A 60 mm frame servo in a robot's forearm drives the wrist by a toothed belt, and it needs a mount that lets the belt be tensioned by 1.5 mm of travel each way. Taking the motor's axis as datum, the motor has a pilot 50 mm across and 3 mm high and four M4 clearance holes on a 70 mm circle at 45° to the belt; the forearm offers a machined floor with tapped M4 holes at ±17 mm along the belt and ±37.5 mm across it, round a window 66 mm high through which the motor hangs. Walls stand 43 mm away on both sides across the belt. The belt loads the shaft with up to 200 N, the motor weighs 1.15 kg, and 1,000 mounts are needed a year.

The motor's flange is smaller than the spread of the forearm's holes, so a flat plate bridges the window and carries the motor below it. I make it of 5 mm S235 steel, laser-cut to 60 by 85 mm with 8 mm corners, then tapped and zinc-plated.

A 50.2 mm hole centres the motor's pilot, and the 5 mm thickness is more than the pilot's 3 mm. The laser holds about 0.1 mm and the zinc takes another 0.02 mm off the diameter, so a hole of the pilot's own 50 mm could come out 0.12 mm too small for it. Cut to 50.2 mm, the hole is never under 50.08 mm; the motor then sits within 0.15 mm of centre, which the belt's adjustment takes up. Four tapped M4 holes take the motor's screws with 5 mm of thread, so no nuts are needed behind the flange.

The forearm's screws pass through slots 4.5 mm wide, which run along the belt and allow 1.5 mm each way. Clamped with 2 kN apiece, four M4 hold 4 × 2,000 × 0.12 = 960 N by friction, well over the belt's 200 N. At 85 mm high the plate keeps 0.5 mm from each wall, and its rounded corners give more room there.

The model, in CadQuery:

```python
"""J5 motor plate."""

import cadquery as cq

CLEARANCE = {3: 3.4, 4: 4.5, 5: 5.5, 6: 6.6, 8: 9, 10: 11, 14: 15.5}

SERVO_PILOT, SERVO_CIRCLE, SERVO_SCREW = 50, 70, 4
PLATE_SHEET = 5
BELT_TRAVEL = 1.5
PILOT_PLAY = 0.2  # on the diameter: the laser may cut 0.1 under size, and the zinc takes 0.02
PLATE_SIZE, PLATE_SPOTS = (60, 85), [(17, 37.5), (-17, 37.5), (-17, -37.5), (17, -37.5)]

result = (
    cq.Workplane("XY")
    .rect(*PLATE_SIZE)
    .extrude(PLATE_SHEET)
    .edges("|Z")
    .fillet(8)
    .faces(">Z")
    .workplane(origin=(0, 0, PLATE_SHEET))
    .tag("top")
    .hole(SERVO_PILOT + PILOT_PLAY)
    .workplaneFromTagged("top")
    .pushPoints(PLATE_SPOTS)
    .slot2D(2 * BELT_TRAVEL + CLEARANCE[4], CLEARANCE[4])
    .cutThruAll()
    .workplaneFromTagged("top")
    .polarArray(SERVO_CIRCLE / 2, 45, 360, 4)
    .hole(SERVO_SCREW)
)
```
